Please cover the shoulder joint of a small robot arm, so that fingers and dust stay out while the arm swings. Measure x outward from the torso's axis and z from the arm's underside.

The joint turns about x = 62, y = 0. Its hub has a radius of 13.6 mm and its top at z = 16.8. The arm, 21 mm wide, leaves the hub and swings from 64 degrees on one side of straight outward to 92 degrees on the other. Beyond a radius of 18.9 mm its top is at z = 19, and the two should look like one surface. At the 92-degree end, the arm's step doesn't curve on toward the torso, but runs straight, 18.9 mm to the side of the joint.

Below lies a flat lid at z = -0.4 with 2.6 mm holes at (47.7, ±13.5); a 2.2 mm screw comes up through the one at y = -13.5. A riser 11 mm wide stands at y = 0 from x = 43 to 48, with flat cables on its top at z = 12. The torso's side reaches x = 42.7 and slides past.

A hand may lean on it. Both shoulders use the same piece, though the two ends of the swing change sides on the other one: 40,000 a year.

The arm sweeps 156 degrees, so the hood can touch the lid only on the torso's side. It becomes a roof held out from a back wall. Everything below the roof is open from x = 50.3 outward, just clear of the arm at the end of its swing.

So the hood keeps fingers out from above, but not from the side, and there it misses the brief. A fingertip beside the hub can be caught where the arm closes on the hood's side wall, to 0.4 mm at its outer end. A fingertip 8 mm thick, pushed in as far as the hub, is pressed 10 mm from the axis, measured along the arm, and there the shoulder drive's peak of 0.6 N m gives 60 N. No fixed hood can close the side that the arm sweeps. The controller's designer is asked to have a stalled shoulder stopped and turned back 40 degrees, which opens 10 mm; this frees the fingertip, but doesn't keep it out. Whether that is enough, the lead engineer must decide before the hood is made.

Against dust, a wall on each side, at x = 49.7 and 1.1 to 1.4 mm thick, runs from the flank in to 0.4 mm from the hub and down to the lid. Without it, an opening 10 mm wide and 17.6 mm high would lie beside the hub. The two walls also tie the screw's boss and the peg to the flanks. The lid's slot for riser and cables, 20.4 mm wide, runs on past them to x = 62, and leaves a corner of 2.7 by 3.3 mm open in front of each; the lid's designer is asked to end the slot at x = 49.5, under the walls. Only the narrow gaps round the hub then stay open, and those round the riser in the back wall, up to 1.8 mm where the cables pass over it.

It is moulded in ABS, with 1.3 mm walls and a 1.8 mm roof from z = 17.2 to 19. The top is level with the arm's, and the round end has a radius of 18.3 mm at the roof's underside, 0.6 mm inside the arm's step. The roof also stands 0.4 mm over the hub, so a leaning hand presses it onto the hub before it bends far.

One 4.6 mm boss takes the screw. At the other hole a 2.4 mm peg stops the hood from turning, which saves a second screw. The notch for the riser is 12 mm wide and ends at z = 13.8, low enough to keep the cables down. The core forms window and notch from below, without slides.

The model, in CadQuery:

```python
"""Shoulder hood."""

import math
import cadquery as cq

RIB = 1.1
PIN_DRAFT = 0.5
PLAY = 0.2  # between mouldings
PILOT, CLEAR, BOSS = 1.7, 2.6, 4.6  # for ST2.2 thread-forming screws
SHOULDER_X = 62
ARM_HIGH = 19
HUB_RADIUS, HUB_TOP = 13.6, 16.8
LAP_GAP = 0.4
RISER_HALF = 5.5
BEAM_TOP = 12
POD_SCREW = (47.7, -13.5)
HOOD_PEG = (47.7, 13.5)
POD_X = 43
LID_TOP = -0.4
HOOD_X, HOOD_RADIUS, HOOD_WINDOW, HOOD_WALL = 43.4, 18.5, 50.6, 1.3
DUST_WALL_X = 49.7  # between the flat cables and the arm at the end of its swing


def run(height, angle):
    """How far a face with that draft leans over that height."""
    return abs(height) * math.tan(math.radians(angle))


def post(d, z0, z1, at, draft):
    """A round boss or hole along Z: d across at z0, narrowing by the draft toward z1."""
    cone = cq.Solid.makeCone(
        d / 2,
        d / 2 - run(z1 - z0, draft),
        abs(z1 - z0),
        cq.Vector(*at, z0),
        cq.Vector(0, 0, math.copysign(1, z1 - z0)),
    )
    return cq.Workplane(obj=cone)


def slab(width, height, at, z0, z1, draft):
    """A rectangle at z0, extruded to z1; it narrows by the draft."""
    plane = cq.Plane((*at, z0), (1, 0, 0), (0, 0, math.copysign(1, z1 - z0)))
    return cq.Workplane(plane).rect(width, height).extrude(abs(z1 - z0), taper=draft)


HOOD_ROOF = HUB_TOP + LAP_GAP


def hood_skin(inset=0.0):
    """Straight from the back wall, and round at the outer end."""
    roof = ARM_HIGH - inset / HOOD_WALL * (ARM_HIGH - HOOD_ROOF)
    half, start = HOOD_RADIUS - inset, HOOD_X + inset
    return (
        cq.Workplane("XY", origin=(0, 0, LID_TOP))
        .moveTo(SHOULDER_X, half)
        .lineTo(start, half)
        .lineTo(start, -half)
        .lineTo(SHOULDER_X, -half)
        .threePointArc((SHOULDER_X + half, 0), (SHOULDER_X, half))
        .close()
        .extrude(roof - LID_TOP, taper=0.6)
        .faces(">Z")
        .edges()
        .fillet(1.6 - inset)
    )


hood = hood_skin().cut(hood_skin(HOOD_WALL))

# The walls against dust: one across the hood, which the hub's room parts in two; they tie boss and peg to the flanks
hood = hood.union(
    slab(RIB + 0.3, 2 * HOOD_RADIUS - HOOD_WALL, (DUST_WALL_X, 0), HOOD_ROOF + 0.5, LID_TOP, PIN_DRAFT)
).cut(post(2 * (HUB_RADIUS + LAP_GAP), LID_TOP - 1, HOOD_ROOF, (SHOULDER_X, 0), PIN_DRAFT))
for width, (_, y) in ((BOSS - 0.6, POD_SCREW), (CLEAR, HOOD_PEG)):
    hood = hood.union(slab(2.6, width, (HOOD_X + 2.1, y), HOOD_ROOF + 0.5, LID_TOP + 1, PIN_DRAFT))

# A boss with its pilot hole, and the peg
hood = (
    hood.union(post(BOSS, LID_TOP, HOOD_ROOF + 0.5, POD_SCREW, -PIN_DRAFT))
    .cut(post(PILOT, LID_TOP, LID_TOP + 14, POD_SCREW, PIN_DRAFT))
    .union(post(CLEAR + 0.8, LID_TOP, HOOD_ROOF + 0.5, HOOD_PEG, -PIN_DRAFT))
    .union(post(CLEAR - PLAY, LID_TOP, LID_TOP - 4, HOOD_PEG, 2))
)

# Where the upper arm swings, and where the riser stands; the low roof there keeps the leads down on it
hood = hood.cut(slab(60, 60, (HOOD_WINDOW + 29.7, 0), LID_TOP - 1, HOOD_ROOF, 1)).cut(
    slab(6, 2 * RISER_HALF + 1, (POD_X, 0), LID_TOP - 1, BEAM_TOP + 1.8, 1)
)

result = hood
```
